Under a small underwater vehicle, a 32 mm round gripper housing has to be held so that it can be taken off with a hex key. Its axis runs 17 mm above the ground on which the vehicle stands, and nothing may reach lower. The support is a 3 mm plate whose near face lies 34.9 mm from that axis, in a direction 37.7° above horizontal; it has two 4.5 mm holes 10 mm apart along the axis, for M4 x 12 screws. The vehicle's 110 mm hull lies overhead, with its axis 84 mm higher and 19 mm to the side away from the plate. A knock on the jaws puts about 100 N across the clamp. It works in salt water. Sixty a year are wanted.

Ground clearance decides this clamp: 17 mm to the ground less the housing's 16 mm leaves a band just 1 mm thick. I mill it from 6061-T6, 20 mm wide, with a 2 mm slit.

Tightened to 2 N m, an M4 screw pulls about 2 / (0.2 x 0.004) = 2,500 N. The screw acts 20 mm from the axis and the band only 16.5 mm, so the band carries up to 2,500 x 20 / 16.5 = 3,030 N. Over its 20 mm² that is about 150 MPa, a little over half of the 276 MPa at which the alloy yields. The lugs are 20 mm across the slit and run into the band over 4 mm fillets, so they lead the pull in without bending it sharply. The pinch screw sits 20 mm from the axis, clear of the housing, and the lugs point up toward the hull and end about 5 mm from it.

A 12 mm thick arm reaches the plate. Its two M4 threads take the 9 mm of screw that the plate leaves.

The model, in FreeCAD:

```python
"""Housing clamp. The origin is on the housing's axis: X runs along it, Z square to the plate, 37.7 degrees above horizontal, and Y up toward the hull.
Only the WEB (plate) and GRIP vectors below are in the vehicle's axes, with Z upright."""

import math
import FreeCAD as App
import Part
from FreeCAD import Vector

SIDES = (-1, 1)  # both ways along the housing's axis
X, Y, Z = Vector(1, 0, 0), Vector(0, 1, 0), Vector(0, 0, 1)
PITCH = {2: 0.4, 2.5: 0.45, 3: 0.5, 4: 0.7, 5: 0.8, 6: 1, 8: 1.25}  # ISO coarse threads
CLEAR = {2: 2.4, 2.5: 2.9, 3: 3.4, 4: 4.5, 5: 5.5, 6: 6.6}  # ISO 273 medium holes
POINT = 0.3  # height of a 118 degree drill point, per diameter


def tapped(at, along, size, reach, depth=None, tap_depth=None):
    """A tapped hole that a screw enters by reach."""
    pitch = PITCH[size]
    drill = drilled(at, along, round(size - pitch, 2), depth or reach + 3.5 * pitch)
    return drill.fuse(Part.makeCylinder(size / 2, tap_depth or reach + 1.6 * pitch, at, along))


def drilled(at, along, d, depth):
    point = Part.makeCone(d / 2, 0, POINT * d, at + along * depth, along)
    return Part.makeCylinder(d / 2, depth, at, along).fuse(point)


SKID_Z = 17
SKID_Y = 65
HULL_Z = SKID_Z + 84
TUBE_D = 32
WEB_THICK = 3
GRIP_Y = -19
WEB_WAY = Vector(0, -SKID_Y, SKID_Z - HULL_Z).normalize()
WEB_FACE = WEB_WAY.cross(X)  # outboard
GRIP_FROM_HULL = Vector(0, GRIP_Y, SKID_Z - HULL_Z)
CLAMP_WIDTH = 20
CLAMP_ARM = 12
LUG_END = 4.5
SLIT = 2
CLAMP_SCREW_X = 5
HOUSING_CLAMP = (2 * SKID_Z, 20, 20)  # its band is thin, to reach no lower than the ground, so wide lugs lead the screw's pull straight into it
CLAMP_REACH = -GRIP_FROM_HULL.dot(WEB_FACE) - WEB_THICK / 2


def clamp_plan(bore, d, pinch_y, lugs):
    def point(y, z):
        return Vector(-CLAMP_WIDTH / 2, y, z)

    r, arm, half, slit = d / 2, CLAMP_ARM / 2, lugs / 2, SLIT / 2
    end = pinch_y + LUG_END
    arm_z = math.sqrt(r**2 - arm**2)  # where the arm leaves the band
    lug_y = math.sqrt(r**2 - half**2)  # where the lugs leave the band
    slit_y = math.sqrt((bore / 2) ** 2 - slit**2)  # where the slit leaves the bore

    upper_lug = [point(slit_y, slit), point(end, slit), point(end, half), point(lug_y, half)]
    foot = [point(arm, arm_z), point(arm, CLAMP_REACH), point(-arm, CLAMP_REACH), point(-arm, arm_z)]
    lower_lug = [point(lug_y, -half), point(end, -half), point(end, -slit), point(slit_y, -slit)]
    middle = point(r * math.cos(math.pi / 4), r * math.sin(math.pi / 4))

    edges = Part.makePolygon(upper_lug).Edges
    edges.append(Part.Arc(upper_lug[-1], middle, foot[0]).toShape())
    edges += Part.makePolygon(foot).Edges
    edges.append(Part.Arc(foot[-1], point(-r, 0), lower_lug[0]).toShape())
    edges += Part.makePolygon(lower_lug).Edges
    edges.append(Part.Arc(lower_lug[-1], point(-bore / 2, 0), upper_lug[0]).toShape())
    return Part.Face(Part.Wire(edges))


def clamp_holes(pinch_y, lugs):
    """Two for the plate, then the pinch screw's clear and tapped halves."""
    pinch, half = Y * pinch_y, lugs / 2
    feet = [tapped(Vector(end * CLAMP_SCREW_X, 0, CLAMP_REACH), -Z, 4, 9) for end in SIDES]
    return feet + [
        drilled(pinch - Z * half, Z, CLEAR[4], half - 0.5),
        tapped(pinch + Z * half, -Z, 4, half - SLIT / 2, depth=half + 1, tap_depth=half + 0.5),
    ]


def slit_clamp(bore, d, pinch_y, lugs):
    clamp = clamp_plan(bore, d, pinch_y, lugs).extrude(X * CLAMP_WIDTH)
    # the corners where the arm and the lugs meet the band
    corners = [
        e
        for e in clamp.Edges
        if abs(e.CenterOfMass.x) < 0.01 and abs(math.hypot(e.CenterOfMass.y, e.CenterOfMass.z) - d / 2) < 0.01
    ]
    clamp = clamp.makeFillet(4, corners)
    for hole in clamp_holes(pinch_y, lugs):
        clamp = clamp.cut(hole)
    return clamp


result = slit_clamp(TUBE_D, *HOUSING_CLAMP)
Part.show(result)
```
